Two of these pins fix the tilt of a robot hand on its arm. Each passes through a hole in a cheek into the knuckle behind it. To change the tilt, the user takes the pins out with a screwdriver and puts them back in other holes.

Requirements, with depths measured outward from the floor of the knuckle's seat:

- Seat in the knuckle: 4 mm bore, from 0 to 6 mm. An M3 thread goes 7 mm further in from its floor.
- Cheek: 4 mm bore, from 6.05 to 20.05 mm. Nothing may stand out of its outer face.
- Load: 2.3 kN across the pin where knuckle and cheek meet, in an emergency stop.
- The pin must not work loose, and must survive repeated removal.
- Quantity: 20 a year.

All the load crosses one plane, 6 mm above the seat's floor, so the pin must have its full diameter there. At 3.98 mm it has 12.4 mm², and 2.3 kN gives 185 MPa in shear. I choose 42CrMo4, hardened and tempered, which also resists wear from repeated fitting.

A 6 mm stem with an M3 thread draws the pin down onto its shoulder. The 1.5 mm next to the shoulder are relieved, so that it seats fully. The thread only holds the pin in; it lies below the loaded plane. Its tension alone wouldn't lock it: little more than the 1.5 mm of relieved stem is stretched, so shocks across the pin can soon slacken it and let it unscrew. I therefore lock it with low-strength threadlocker, which a screwdriver can still break loose. Each time the pin is fitted, both threads are cleaned and a small drop goes on the stem's end, so that none creeps up into the 4 mm bore. It must cure before the arm moves again.

The plain part is 20 mm long and so ends just under the cheek's face. Its end has a slot 1 mm wide and 1.2 mm deep for the screwdriver. Small chamfers lead it into the bores.

It is turned from bar and slotted, then hardened, and ground last for 0.02 mm of play.

The model, in build123d:

```python
"""Lock pin."""

from build123d import *

CHEEK_T = 14
SLIP = 0.02
LOCK_D = 4
LOCK_IN = 6
LOCK_THREAD = 3  # M3, fitted with low-strength threadlocker each time
LOCK_THREAD_L = 6
LOCK_SLOT = (1, 1.2)


def turned(outline, bore=0):
    """The half section of a turned piece."""
    with BuildSketch(Plane.XZ) as section:
        Polygon((bore / 2, outline[0][1]), *outline, (bore / 2, outline[-1][1]), align=None)
    return section.sketch


LOCK_PIN_R = (LOCK_D - SLIP) / 2
LOCK_PIN_L = LOCK_IN + CHEEK_T
RELIEF_R, RELIEF_L = LOCK_THREAD / 2 - 0.35, 1.5
LOCK_PIN = [(RELIEF_R, -LOCK_THREAD_L), (LOCK_THREAD / 2, 0.35 - LOCK_THREAD_L), (LOCK_THREAD / 2, -RELIEF_L), (RELIEF_R, -RELIEF_L), (RELIEF_R, 0),
            (LOCK_PIN_R - 0.1, 0), (LOCK_PIN_R, 0.3), (LOCK_PIN_R, LOCK_PIN_L - 0.3), (LOCK_PIN_R - 0.3, LOCK_PIN_L)]

with BuildPart() as pin:
    revolve(turned(LOCK_PIN), Axis.Z)
    with BuildSketch(Plane.XY.offset(LOCK_PIN_L)):
        Rectangle(2 * LOCK_D, LOCK_SLOT[0])
    extrude(amount=-LOCK_SLOT[1], mode=Mode.SUBTRACT)

result = pin.part
```
